- Covers a robot's 48 V fuse board, so that a dropped tool or loose cable cannot bridge it. Plugs and fuses stay reachable from above.
- Datum: the board's centre, on its top face, which is 11.6 mm above a steel floor plate.
- Board: 116 x 92 mm, with M3 pillars under holes at 104 x 80 mm.
- Plugs of 21.5 x 10.4 mm at (26, 32), (-25.6, -36) and (6.4, -36); one turned across at (-40, 12); one of 10.6 x 5.6 mm at (37.5, -30).
- Blade fuses, 19 x 5 mm, long side in y, at (-22, -16), (10, -16) and (40, 4).
- All other components are under 19 mm high.
- Free space: 64 mm each way in x, 53 mm in y.
- Currents up to 39 A, so it must not feed a fire. 1,000 a year.

A fault on this board can make heat, so the material is flame-retardant ABS V0. Eight windows, four screw wells and a skirt in one piece call for injection moulding.

The walls are 2 mm and stand 2 mm off the board's edge. With 1.5 degrees of draft the skirt still fits between the neighbours. It comes down to 0.6 mm above the floor plate, so nothing can slip under the board either. The roof leaves 19 mm for the components.

Each window is only a little larger than its plug or fuse: 23.5 x 12.5 mm for the large plugs, 8 x 22 mm for the fuses. A fuse can be changed with the hood on.

Four wells reach down to the board, with floors 1.6 mm thick. The board's own M3 screws pass through them and clamp hood and board together.

The model, in FreeCAD:

```python
"""Power hood."""

import math

import FreeCAD as App
import Part
from FreeCAD import Vector

SIDES = (1, -1)


def tan(angle):
    return math.tan(math.radians(angle))


def corners(size):
    """The corners of a rectangle."""
    return [(i * size[0] / 2, j * size[1] / 2) for i in SIDES for j in SIDES]


SEAM = 0.6
DRAFT = 1.5
EDGE_DRAFT = 0.6
BOARD_T = 1.6
BOARD_LIFT = 10
POWER_BOARD = (116, 92)
POWER_HOLES = (104, 80)
FUSES = ((-22, -16), (10, -16), (40, 4))
PACK_PLUG, CONTACTOR_PLUG, FEED_PLUGS, CONVERTER_PLUG = (26, 32), (-40, 12), [(x - 3.6, -36) for x, _ in FUSES[:2]], (37.5, -30)
POWER_WINDOWS = (((23.5, 12.5), [PACK_PLUG, *FEED_PLUGS]), ((12.5, 23.5), [CONTACTOR_PLUG]), ((14, 9), [CONVERTER_PLUG]), ((8, 22), FUSES))
HOOD_WALL = 2
HOOD_GAP = 1.5
HOOD_R = 3
HOOD_WELL = (7, 1.6)
POWER_ROOM = 19
UP = Vector(0, 0, 1)
CLEAR = {3: 3.4, 4: 4.5, 5: 5.5, 6: 6.6, 8: 9, 10: 11}  # ISO 273, medium


def rounded(size, r, centre):
    """The outline of a rectangle with rounded corners, level at centre."""
    x, y = size[0] / 2 - r, size[1] / 2 - r
    turns = ((x, y, 0), (-x, y, 90), (-x, -y, 180), (x, -y, 270))
    arcs = [Part.makeCircle(r, centre + Vector(i, j, 0), UP, a, a + 90) for i, j, a in turns]
    edges = []
    for arc, following in zip(arcs, arcs[1:] + arcs[:1]):
        edges += [arc, Part.makeLine(arc.Vertexes[-1].Point, following.Vertexes[0].Point)]
    return Part.Wire(edges)


def drafted(d, z0, z1, spots):
    """Bosses or wells that are d across at z0 and widen toward z1."""
    h = z1 - z0
    return [Part.makeCone(d / 2, d / 2 + h * tan(EDGE_DRAFT), h, Vector(x, y, z0)) for x, y in spots]


def hood_body(size, holes, room, wall=0):
    """The outside of a board's hood as one solid, or what lies a wall inside it; z = 0 lies on the board."""
    (bore, well), grow = HOOD_WELL, HOOD_GAP + HOOD_WALL - wall
    roof, skirt = room + HOOD_WALL - wall, BOARD_LIFT + BOARD_T - SEAM
    r = HOOD_R + HOOD_WALL - wall
    flare = (roof + skirt) * tan(DRAFT)
    top = rounded([v + 2 * grow for v in size], r, Vector(0, 0, roof))
    bottom = rounded([v + 2 * (grow + flare) for v in size], r + flare, Vector(0, 0, -skirt))
    body = Part.makeLoft([bottom, top], True, True)
    body = body.makeFillet(HOOD_R - wall, [e for e in body.Edges if e.CenterOfMass.z > roof - 0.01])
    return body.cut(drafted(bore + 2 * well if wall else bore, 0 if wall else well, room + 2 * HOOD_WALL, corners(holes)))


size = POWER_BOARD
holes = POWER_HOLES
room = POWER_ROOM
windows = POWER_WINDOWS

hood = hood_body(size, holes, room).cut(hood_body(size, holes, room, HOOD_WALL))

cuts = []
for opening, spots in windows:
    for x, y in spots:
        cuts.append(Part.Face(rounded(opening, 1, Vector(x, y, 0))).extrude(UP * (room + HOOD_WALL)))
for x, y in corners(holes):
    cuts.append(Part.makeCylinder(CLEAR[3] / 2, room + HOOD_WALL, Vector(x, y, 0)))

result = hood.cut(cuts)
Part.show(result)
```
